This lid closes the encoder room at the back of a servo motor and comes off for service. The datum is its joint face, on the motor's axis; y is up.
- The room's opening is 74 mm wide, from y −39.8 to 65.5. Its rim is 81 wide outside, from y −43.4 to 69.5.
- The rim has M4 threads at x 44.5, y −28 and 36, and at x −44.5, y −22 and 36.
- An O-ring, 112 bore and 2.5 cord, seals the joint against water jets.
- A sheet-steel hood slides on from behind. The underside of its top passes at y 70.5 and may sag onto the lid.
- A fan carrier stands 71 mm behind the joint.
- No working load, only knocks in handling.
- Needed: 3,000 a year.

A thin lid with a shaped groove suits die casting in A380, and it is used as cast. The groove is 1.85 mm deep, so the 2.5 mm cord is squeezed by a quarter when the faces meet. At 3.3 mm wide it leaves the rubber room to spread.

The four screws sit in bosses outside the groove, so they need no seals. The holes follow the unequal pattern of the rim, which stops the lid being screwed on upside down.

The plate is 4.5 mm thick, with a hollow dome of 2.5 mm wall rising to 12 mm. The top edge slopes down toward the rear, and two 3 mm ribs carry the slope on to the dome, about 3 mm down in all. A sagging hood rides up this ramp instead of catching on the edge.

CAD program (CadQuery, mm):

```python
"""Encoder cover."""

import cadquery as cq

CORE_DRAFT = 3
CLEAR = {3: 3.4, 4: 4.5, 5: 5.5}
FRAME = 140
HOUSING_END_AT = 203
BOX_L = 48
COVER_SCREW_X, COVER_SCREW_YS = 44.5, {1: (-28, 36), -1: (-22, 36)}  # outside the gasket; one is offset, so the cover fits one way only
COVER_SCREWS = [(side * COVER_SCREW_X, y) for side, heights in COVER_SCREW_YS.items() for y in heights]
COVER_BOSS = 4.6
COVER_AT, MOTOR_END_AT = HOUSING_END_AT + BOX_L, 263
GASKET_GROOVE_W = 3.3
GASKET_GROOVE_H = 1.85
COVER_SIDE, GASKET_SIDE = [(42.2, -45, 8), (42.2, FRAME / 2, 3.5)], [(38.8, -41.6, 7), (38.8, 67, 7)]
COVER_T, COVER_WALL, DOME, DOME_Y = 4.5, 2.5, (58, 96, 14), 13
RAMP_FROM, RAMP_DROP, RAMP_X, RAMP_W = 1.5, 3.2, 12, 3  # two ribs and the top edge lift a sagging hood as it slides on


def outline(side):
    """A symmetric sketch from its two corners (x, y, radius) at +x, the lower one first."""
    (x0, y0, r0), (x1, y1, r1) = side
    return (
        cq.Sketch()
        .polygon([(x0, y0), (x1, y1), (-x1, y1), (-x0, y0), (x0, y0)])
        .vertices("<Y")
        .fillet(r0)
        .reset()
        .vertices(">Y")
        .fillet(r1)
        .reset()
    )


def rounded_rectangle(width, height, radius):
    return cq.Sketch().rect(width, height).vertices().fillet(radius).reset()


def bossed_block(side, height, draft):
    """The lid's plate from its two corners at +x, with a boss round each of its screws."""
    block = cq.Workplane("XY").placeSketch(outline(side)).extrude(height, taper=draft)
    bosses = (
        cq.Workplane("XY")
        .pushPoints([(0.9 * x, y) for x, y in COVER_SCREWS])
        .slot2D(0.2 * COVER_SCREW_X + 2 * COVER_BOSS, 2 * COVER_BOSS)
        .extrude(height, taper=draft)
    )

    def in_corner(edge):
        """Where a boss leaves the side of the plate."""
        c = edge.Center()
        return 0.1 < c.z < height - 0.1 and abs(abs(c.x) - side[0][0]) < 0.5 and -34 < c.y < 42

    return block.union(bosses).edges().filter(in_corner).fillet(1.5)


def gasket_path():
    (x, bottom, r), (_, top, _) = GASKET_SIDE
    return (
        cq.Workplane("XY")
        .moveTo(x, 0)
        .lineTo(x, top - r)
        .tangentArcPoint((x - r, top), relative=False)
        .lineTo(r - x, top)
        .tangentArcPoint((-x, top - r), relative=False)
        .lineTo(-x, bottom + r)
        .tangentArcPoint((r - x, bottom), relative=False)
        .lineTo(x - r, bottom)
        .tangentArcPoint((x, bottom + r), relative=False)
        .close()
    )


def gasket_groove():
    half = GASKET_GROOVE_W / 2
    section = (
        cq.Sketch()
        .polygon([
            (half + 0.15, 0),
            (half - 0.15, GASKET_GROOVE_H),
            (0.15 - half, GASKET_GROOVE_H),
            (-half - 0.15, 0),
            (half + 0.15, 0),
        ])
        .vertices(">Y")
        .fillet(0.5)
        .reset()
    )
    return cq.Workplane("XZ", origin=(GASKET_SIDE[0][0], 0, 0)).placeSketch(section).sweep(gasket_path())


def make_encoder_cover():
    """Used as cast; z = 0 is its joint face."""
    height, top = MOTOR_END_AT - COVER_AT, FRAME / 2
    dome = (
        cq.Workplane("XY", origin=(0, DOME_Y, COVER_T))
        .placeSketch(rounded_rectangle(*DOME))
        .extrude(height - COVER_T, taper=5)
        .faces(">Z")
        .edges()
        .fillet(COVER_WALL + 1)
    )
    dome_foot = cq.selectors.BoxSelector(
        (-DOME[0] / 2 - 1, DOME_Y - DOME[1] / 2 - 1, COVER_T - 0.1),
        (DOME[0] / 2 + 1, DOME_Y + DOME[1] / 2 + 1, COVER_T + 0.1),
    )
    cover = bossed_block(COVER_SIDE, COVER_T, CORE_DRAFT).union(dome).edges(dome_foot).fillet(1)

    # The ramp for the hood
    ribs = (
        cq.Workplane("XY", origin=(0, 0, COVER_T))
        .pushPoints([(RAMP_X, top - 0.5 - 13 / 2), (-RAMP_X, top - 0.5 - 13 / 2)])
        .rect(RAMP_W, 13)
        .extrude(height - COVER_T - 0.3, taper=CORE_DRAFT)
    )
    ramp = (
        cq.Workplane("YZ")
        .polyline([(top, RAMP_FROM), (top, height), (top - RAMP_DROP, height)])
        .close()
        .extrude(COVER_SCREW_X, both=True)
    )
    cover = cover.union(ribs).cut(ramp).cut(gasket_groove())

    cavity = (
        cq.Workplane("XY", origin=(0, DOME_Y, 0))
        .placeSketch(rounded_rectangle(DOME[0] - 2 * COVER_WALL + 1, DOME[1] - 2 * COVER_WALL + 1, DOME[2] - COVER_WALL + 0.5))
        .extrude(height - COVER_WALL, taper=5)
        .faces(">Z")
        .edges()
        .fillet(1.2)
    )
    hole = cq.Solid.makeCone(CLEAR[4] / 2, CLEAR[4] / 2 + 0.3, COVER_T)
    holes = cq.Workplane("XY").pushPoints(COVER_SCREWS).eachpoint(lambda loc: hole.moved(loc))
    return cover.cut(cavity).cut(holes)


result = make_encoder_cover()
```
